One end of a test stand's tilt shaft needs closing off. Behind the cover are an encoder, a slip ring and a plate of connectors, whose cable loops reach 50 mm beyond the upright's outer face and stay within 91 mm of the shaft axis.

Take that outer face as datum, with the shaft axis as centre. Above the axis the upright ends in half an octagon, 240 mm across flats; below, it runs straight down, 240 mm wide. It has a 218 mm recess, 3 mm deep, and eight M5 threads on a 240 mm circle, the first 22.5° from horizontal, so they lie towards the corners of the whole octagon. The cover may stand up to 80 mm proud.

It carries no load beyond a knock from a passing technician. It keeps laboratory dust and fingers out, and comes off for service. We build 30 a year.

A closed drum on an octagonal flange does the job. At 30 a year a casting pattern or press tool isn't worth buying, so it is turned from 6061-T6 bar, and the flats and screw holes are milled.

The drum is 224 mm outside and 212 mm inside, a 6 mm wall. It stands 63 mm proud with a 5 mm end wall, so its inner face is at 58 mm, 8 mm beyond the cable loops.

The flange completes the upright's half octagon, 240 mm across flats, with 8 mm corner radii. The screws sit in its corners, outside the drum, where a driver reaches them straight on. At 15 mm thick, the flange takes counterbores 5.5 mm deep, which bury the 5 mm heads.

A 217.8 mm spigot, 2.5 mm long, centres the cover in the recess without touching its floor. Rounded edges on the drum suit paint and passing hands.

CAD program (FreeCAD, mm):

```python
"""Idle cover."""

import math
import FreeCAD as App
import Part
from FreeCAD import Vector

CLEARANCE = {3: 3.4, 4: 4.5, 5: 5.5, 6: 6.6, 8: 9}
COUNTERBORE = {3: 6, 4: 7.5, 5: 10, 6: 11, 8: 14}
LEAD = 0.5  # lead-in chamfer
OCTAGON = 22.5  # start of the rings of eight screws
PLATE_Y = 540
UPRIGHT_W = 240
UPRIGHT_T = 100
OUTER = PLATE_Y / 2  # places along the tilt axis count from its middle
COVER_SEAT_D, COVER_SEAT_T = 218, 3
COVER_D, COVER_EDGE_R, COVER_ROOT_R, COVER_PCD, COVER_CORNER_R = 224, 5, 3, 240, 8
COVER_BORE = 212
IDLE_FACE, IDLE_FLANGE_T, IDLE_WALL = 333, 15, 5
COVER_SINK = 5.5


def screwed(part, size, face, spots, depth, sink=0):
    """Clearance holes, counterbored by sink."""
    steps = [(CLEARANCE[size], depth + 0.5)]
    if sink:
        steps.append((COUNTERBORE[size], sink))
    for d, deep in steps:
        part = part.cut([Part.makeCylinder(d / 2, deep, Vector(x, y, face - deep)) for x, y in spots])
    return part.removeSplitter()


def polar(r, angle):
    return r * math.cos(math.radians(angle)), r * math.sin(math.radians(angle))


def ring(pcd, count, start=0):
    return [polar(pcd / 2, start + 360 * k / count) for k in range(count)]


def contour(turned):
    """A turned piece is (outside, inside): two lists of (diameter, z, corner) with z rising. corner is a chamfer, or a radius if negative.
    Gives the closed outline as (point, centre of the arc that ends there)."""
    rows = [(Vector(p[0] / 2, 0, p[1]), p[2] if len(p) > 2 else 0) for p in (*turned[0], *reversed(turned[1]))]
    points = []
    for k, (at, corner) in enumerate(rows):
        back, on = [(rows[(k + step) % len(rows)][0] - at).normalize() * abs(corner) for step in (-1, 1)]
        points.append((at + back, None))
        if corner:
            points.append((at + on, at + back + on if corner < 0 else None))
    return points


def half_section(turned):
    points, edges = contour(turned), []
    for (a, _), (b, c) in zip(points, points[1:] + points[:1]):
        if c is not None:
            middle = c + (a + b - c * 2).normalize() * (a - c).Length
            edges.append(Part.Arc(a, middle, b).toShape())
        elif (a - b).Length > 1e-6:
            edges.append(Part.LineSegment(a, b).toShape())
    return Part.Face(Part.Wire(edges))


def cover_turned(face, flange, wall):
    high, blank = face - OUTER, UPRIGHT_W / math.cos(math.radians(OCTAGON))
    spigot = COVER_SEAT_D - 0.2
    outside = [(spigot, -COVER_SEAT_T + 0.5, LEAD), (spigot, 0), (blank, 0), (blank, flange), (COVER_D, flange, -COVER_ROOT_R), (COVER_D, high, -COVER_EDGE_R)]
    inside = [(COVER_BORE, -COVER_SEAT_T + 0.5, LEAD), (COVER_BORE, high - wall, -2), (0, high - wall), (0, high)]
    return outside, inside


def cover_plan():
    corners = [Vector(x, y, -UPRIGHT_T) for x, y in ring(UPRIGHT_W / math.cos(math.radians(OCTAGON)), 8, OCTAGON)]
    prism = Part.Face(Part.makePolygon(corners + corners[:1])).extrude(Vector(0, 0, 2 * UPRIGHT_T))
    return prism.makeFillet(COVER_CORNER_R, [e for e in prism.Edges if e.BoundBox.ZLength > UPRIGHT_T])


IDLE_COVER = cover_turned(IDLE_FACE, IDLE_FLANGE_T, IDLE_WALL)

cover = half_section(IDLE_COVER).revolve(Vector(0, 0, 0), Vector(0, 0, 1), 360)
cover = cover.common(cover_plan()).removeSplitter()
cover = screwed(cover, 5, IDLE_FLANGE_T, ring(COVER_PCD, 8, OCTAGON), IDLE_FLANGE_T, COVER_SINK)

result = cover
Part.show(result)
```
